A bracket hangs a window-lift motor on the end of a 25 mm square steel tube in an indoor robot; the other side has a mirror-image motor, so ten are needed a year. From the wheel axis, the tube's end covers 32 to 57 mm ahead and 2 to 27 mm above. The motor lies inboard, its face level with the tube's end, with three M6 threads: 40 mm ahead and 14 below, 20 behind and 29 below, 36 behind and 2 above. From 46 mm behind the axis, the motor's body stands 5 mm outboard of that face. A 22 mm boss stands 3 mm proud of that face and a pinion 18 mm, yet the motor has only 2.5 mm of free room inboard, so it comes in from above and behind. The wheel's inner face runs 12 mm outboard, and its hub, 40 mm across, begins 6 mm outboard. The floor is 60 mm below the axis, and 15 mm must stay clear. Loads are 88 N at the wheel and 9 N m at stall.

With 2.5 mm of room behind the motor, an 18 mm pinion can't be threaded through a closed hole. So the plate has an open notch, 23 mm wide, which leaves 0.5 mm round the boss and opens upward and to the rear.

The notch leaves a neck about 21 mm deep beneath the boss. If that neck alone took the 9 N m of stall torque, 4 mm steel would see about 30 MPa. At 4 mm the plate also hides the 3 mm boss, and the screw heads outside stay clear of the wheel.

A flat laser-cut blank has no hand, so one drawing serves both sides. It stands 6 mm ahead of the tube's end and 2 mm above it, as a ledge for the weld. The three holes are 6.6 mm. The lower edge follows the motor's lugs and ends 39 mm below the axis, which leaves 21 mm to the floor.

The model, in CadQuery:

```python
"""Motor plate. Welded across the axle bar's end. The motor's boss drops into the notch, which opens up and to the rear."""

import cadquery as cq

CLEAR = {3: 3.4, 4: 4.5, 5: 5.5, 6: 6.6}  # clearance holes, ISO 273 medium
PLATE_T = 4
MOTOR_LUGS = [(-40, -14), (20, -29), (36, 2)]
BOSS_D, NOTCH_PLAY, NOTCH_LEAN = 22, 0.5, 35
PLATE_FRONT, PLATE_TOP, PLATE_SHOULDER, PLATE_RIM = -63, 29, -28, 9
CASE_D = 57
CORNER = 2

(front_x, front_y), (low_x, low_y), (rear_x, rear_y) = MOTOR_LUGS
notch = BOSS_D / 2 + NOTCH_PLAY
outline = [
    (PLATE_FRONT, PLATE_TOP),
    (PLATE_FRONT, front_y + PLATE_RIM),
    (front_x - PLATE_RIM, front_y - PLATE_RIM),
    (low_x + PLATE_RIM / 2, low_y - PLATE_RIM - 1),
    (rear_x + PLATE_RIM, rear_y - PLATE_RIM),
    (rear_x + PLATE_RIM, rear_y + PLATE_RIM),
    (0, rear_y + PLATE_RIM),
    (PLATE_SHOULDER, PLATE_TOP),
]
plate = (
    cq.Workplane("XY")
    .polyline(outline)
    .close()
    .extrude(PLATE_T)
    .edges("|Z")
    .fillet(CORNER + 1)
)
plate = plate.cut(cq.Workplane("XY").circle(notch).extrude(PLATE_T))
for lean in (NOTCH_LEAN, 90):
    plate = plate.cut(
        cq.Workplane("XY")
        .transformed(rotate=(0, 0, lean))
        .rect(CASE_D, 2 * notch, centered=(False, True))
        .extrude(PLATE_T)
    )
plate = plate.cut(
    cq.Workplane("XY").pushPoints(MOTOR_LUGS).circle(CLEAR[6] / 2).extrude(PLATE_T)
)

result = plate
```
